A palm-sized robot's hull needs a top plate that ties its two walls together and carries a screen holder. Measured from the hull's middle (x to the rear, y to the right), the walls' inner faces lie at y ±12.2, each 1.2 mm thick with a 20.45 mm notch centred on x 0, and the end plates' inner faces at x ±29.9; the plates are soldered. The holder has 2.2 mm pegs at x -26.6 and -1.5, y ±9, and two outward hooks, 7 mm long and 0.6 thick, whose outer faces lie at x -7.3, y ±6. From below, a switch of 3.7 x 8.5 mm at (15.6, 4.8) and a USB socket of 2.9 x 7.9 mm at (17.65, -4.85) come through, and a button at (7.7, -8.5), the screen's flex at x 3.4 to 8.2, a cell lead at (3.9, -8.7) and a camera socket's lock near x -16 must be reached; an aerial of 14 x 3 mm is passed up from below too, and its lead stays at (-16.1, -8.7); 1,000 a year.

Soldered seams and many openings suit circuit board: FR4, 1.2 mm thick, routed to shape.

The plate is 59.2 mm long, so each end stays 0.3 mm inside the end plates' inner faces. One tab on each side, 20.2 mm long, fills the wall's notch and ends flush with the wall's outer face. A 0.5 mm relief at each root lets the edge lie against the wall.

Bare FR4 takes no solder, and without copper the plate couldn't be fixed to the walls. So its top face has four tinned copper pads, 5.2 mm long and 2.5 wide, at x ±21.8, which reach the long edges and stay at least 0.55 mm from every opening. They are ordered as the board's copper layer, and are too thin to draw. The walls are FR4 too, and their designer is asked for tinned copper on their inner faces beside each pad, 5.2 mm long and from the plate's top face 1.2 mm up. The front two pads lie under the screen holder, whose designer is asked for a recess over each, 5.8 mm long and 1.2 high, to clear the solder.

Openings that meet are run together, so no thin bridges are left between switch, socket, flex and button, and their corners have the router's 0.5 mm radius. The USB socket's lip has 0.3 to 0.4 mm all round.

Peg holes are 2.4 mm, for 0.1 mm of play on each side. The hook slots are 8 x 1.6 mm. Their outer edges lie at y ±6.05, where the hooks catch, and inwards they leave 0.95 mm for the hooks to bend.

The model, in FreeCAD:

```python
"""Deck. Its top face carries four tinned copper pads, 5.2 x 2.5, centred on x -21.8 and 21.8, y -10.95 and 10.95; they are too thin to draw."""

import FreeCAD as App
import Part
from FreeCAD import Vector

PLATE = 1.2
ROUTER_R = 0.5  # least inside radius of a routed board
WALL_OUT = 12.2
WALL_FACE = WALL_OUT + PLATE
DECK_L = 59.2
DECK_TAB = 20.2
WIRE_WAY = (1.7, 6.1, -10.2, -5.1)  # x0, x1, y0, y1 of the cell lead's opening in the circuit board below; this plate's opening shares its x
WIRE_OPENING = (*WIRE_WAY[:2], -10.7, -6.7)
DECK_OPENINGS = [
    (13.45, 17.75, -0.1, 9.7),  # switch
    (15.9, 17.75, -2, 1),
    (15.9, 19.5, -9.15, -0.55),  # USB socket
    (3.4, 8.2, -5.6, 5.6),  # screen flex
    (6, 8.2, -8, -4),
    (6, 9.4, -10.7, -6.4),  # boot button
    WIRE_OPENING,  # cell lead
    (-18.5, -13.2, -9.7, 8.8),  # lock of the camera socket, and aerial lead
]
HOOK_AT = (-7.3, 6)
HOOK_L = 7
HOOK_SLOT = 1.6
PEGS, PEG_D = [(x, y) for x in (-26.6, -1.5) for y in (-9, 9)], 2.2


def tabbed(x0, x1, tab):
    """A plate between the walls, with a tab into each and a router relief at each root."""
    half = WALL_OUT
    root = tab / 2
    relief = root + 2 * ROUTER_R
    runs = [
        [(relief, -half), (x1, -half), (x1, half), (relief, half)],
        [(root, half), (root, WALL_FACE), (-root, WALL_FACE), (-root, half)],
        [(-relief, half), (x0, half), (x0, -half), (-relief, -half)],
        [(-root, -half), (-root, -WALL_FACE), (root, -WALL_FACE), (root, -half)],
    ]
    edges = []
    for run, following in zip(runs, runs[1:] + runs[:1]):
        points = [Vector(x, y, 0) for x, y in run]
        for a, b in zip(points, points[1:]):
            edges.append(Part.LineSegment(a, b).toShape())
        start, end = points[-1], Vector(*following[0], 0)
        depth = half - ROUTER_R
        middle = Vector((start.x + end.x) / 2, depth if start.y > 0 else -depth, 0)
        edges.append(Part.Arc(start, middle, end).toShape())
    return Part.Face(Part.Wire(edges)).extrude(Vector(0, 0, PLATE))


def routed(openings):
    """Rectangular openings, run together, with the router's radius in their corners."""
    boxes = [Part.makeBox(b - a, d - c, PLATE, Vector(a, c, 0)) for a, b, c, d in openings]
    cut = boxes[0].multiFuse(boxes[1:]).removeSplitter()
    corners = []
    for e in cut.Edges:
        if e.BoundBox.ZLength < PLATE / 2:
            continue
        p = e.CenterOfMass
        if sum(any(a < p.x + dx < b and c < p.y + dy < d for a, b, c, d in openings) for dx in (-0.05, 0.05) for dy in (-0.05, 0.05)) == 1:
            corners.append(e)
    return cut.makeFillet(ROUTER_R, corners)


hook_x, hook_y = HOOK_AT
hook_slots = []  # for the holder's hooks
for side in (-1, 1):
    y = side * (hook_y + 0.05 - HOOK_SLOT / 2)
    hook_slots.append((hook_x - (HOOK_L + 1) / 2, hook_x + (HOOK_L + 1) / 2, y - HOOK_SLOT / 2, y + HOOK_SLOT / 2))

deck = tabbed(-DECK_L / 2, DECK_L / 2, DECK_TAB)
deck = deck.cut(routed(DECK_OPENINGS + hook_slots))
for x, y in PEGS:
    deck = deck.cut(Part.makeCylinder(PEG_D / 2 + 0.1, PLATE + 2, Vector(x, y, -1)))

result = deck
Part.show(result)
```
